- Ties together the front ends of two fuel cell modules that stand on a drone's deck, one on each side of a gas cylinder.
- Datum: midway between the modules, at their mid-height; x across, z up, in mm.
- Modules: 3.5 kg each, on rubber mounts only 36 apart in x, so alone they rock sideways.
- Fixings: M3 threads in the modules' flat front faces, at x = ±133.5, z = 37 and 72.
- Cylinder: 116 in diameter, axis at z = −34.5. To change it, the crew lifts it 55 and draws it forward, past this part.
- Load: a landing with drift pushes one module sideways with about 80 N.
- Top no higher than z = 190.
- Five a year, outdoors.

Tied together, the two narrow modules stand like one frame on a wide base. Two screws at each end, 35 mm apart in height, let the arch resist rocking as well as push and pull.

The cylinder's way out sets the underside. Lifted 55 mm, its top stands at z = 78.5. The arch's lower edge, rounded to a 100 mm radius, passes at z = 97, which leaves 19 mm. The upper edge peaks at z = 115, so the middle is about 18 mm deep.

All four fixings lie in one plane, so a flat plate does the job: 3.04 mm 6061-T6, laser cut. Toward the ends the arch deepens to reach both screws, and a three-sided window there takes out metal that carries little. The screw holes are 3.4 mm.

CAD program (build123d, mm):

```python
"""Arch, drawn flat: the brief's z is Y here, and Z runs forward from the modules' front faces."""

from build123d import *

THICK = 3.04
CLEAR = {3: 3.4, 4: 4.5, 5: 5.5, 6: 6.6}
STACK_X = 162
ARCH_SCREW_X, ARCH_SCREW_Z, ARCH_TOP, ARCH_UNDER = 28.5, (37, 72), 123, 119


def pierce(d, points):
    with Locations(*points):
        Circle(d / 2, mode=Mode.SUBTRACT)


ARCH_HOLES = [(s * (STACK_X - ARCH_SCREW_X), z) for s in (-1, 1) for z in ARCH_SCREW_Z]

end, low, high = STACK_X - ARCH_SCREW_X + 6, ARCH_SCREW_Z[0] - 7, ARCH_SCREW_Z[1] + 5
with BuildPart() as arch:
    with BuildSketch() as face:
        half = [(end - 11, low), (end, low), (end, high)]
        Polygon((0, ARCH_UNDER), *half, (0, ARCH_TOP), *[(-x, z) for x, z in half[::-1]], align=None)
        fillet(face.vertices().sort_by_distance((0, ARCH_UNDER))[0], 100)
        fillet(face.vertices().sort_by(Axis.Y)[-1], 150)
        fillet(face.vertices().filter_by(lambda v: abs(v.X) > end - 12), 4)
        for s in (-1, 1):
            with BuildSketch(mode=Mode.SUBTRACT) as window:
                Polygon(*[(s * (end - 11), low + 11), (s * (end - 11), high - 7), (s * 52, 95)][::s], align=None)
                fillet(window.vertices().sort_by(Axis.Y)[-1], 5)
                fillet(window.vertices().filter_by(lambda v: abs(v.X) > end - 12), 3)
        pierce(CLEAR[3], ARCH_HOLES)
    extrude(amount=THICK)

result = arch.part
```
